To keep tugs off the terminals, a rubber cable of 12.7 to 16.2 mm, in a soft rubber sleeve of 26 mm outside and 14 mm bore, is to be held down on a flat steel pad, 66 mm across the cable and 40 mm along it. The pad has two M6 threads, 24 mm to either side of the cable's axis, which must lie 11 mm above the pad. The holder has to grip the whole range of cables without adjustment, although the rubber may push it up with about 1 kN; it is taken off with a spanner for cable changes, lives in rain and scrap dust, and is needed 200 times a year.

A strap with its feet bolted hard on the pad gives a fixed opening, so the grip doesn't depend on how far someone tightens. It is 2 mm S235, 25 mm wide, laser-cut and formed over a mandrel.

The arch has a 12 mm inner radius and stands 22 mm high, an opening of about 470 mm². Sleeve and cable together have 504 mm² with the thinnest cable and 583 mm² with the thickest, so both are squeezed.

The feet run out to the pad's edge, with 6.6 mm holes 48 mm apart. The bend ends 2.5 mm short of an 11 mm washer, which therefore lies flat. Each foot bends over 5.5 mm between washer and leg and yields at 235 × 25 × 2²/(6 × 5.5) = 0.7 kN, against 0.5 kN from the rubber. That margin is modest; thicker strap would be harder to form.

The model, in CadQuery:

```python
"""Saddle."""

import math

import cadquery as cq

M6_CLEAR = 6.6
PAD_W = 66
SADDLE_W, SADDLE_T, SADDLE_R, SADDLE_HOLES = 25, 2, 12, 48
CLAMP_H = 22
SADDLE_AXIS = CLAMP_H - SADDLE_R

r, t, axis = SADDLE_R, SADDLE_T, SADDLE_AXIS
half = (
    cq.Workplane("YZ")
    .moveTo(0, axis + r)
    .threePointArc((r * math.sqrt(0.5), axis + r * math.sqrt(0.5)), (r, axis))
    .lineTo(r, 2 * t)
    .tangentArcPoint((r + 2 * t, 0), relative=False)
    .lineTo(PAD_W / 2, 0)
    .lineTo(PAD_W / 2, t)
    .lineTo(r + 2 * t, t)
    .tangentArcPoint((r + t, 2 * t), relative=False)
    .lineTo(r + t, axis)
    .tangentArcPoint((0, axis + r + t), relative=False)
    .close()
    .extrude(SADDLE_W / 2, both=True)
)
holes = (
    cq.Workplane("XY")
    .pushPoints([(0, -SADDLE_HOLES / 2), (0, SADDLE_HOLES / 2)])
    .circle(M6_CLEAR / 2)
    .extrude(t, both=True)
)

result = half.mirror("XZ", union=True).cut(holes)
```
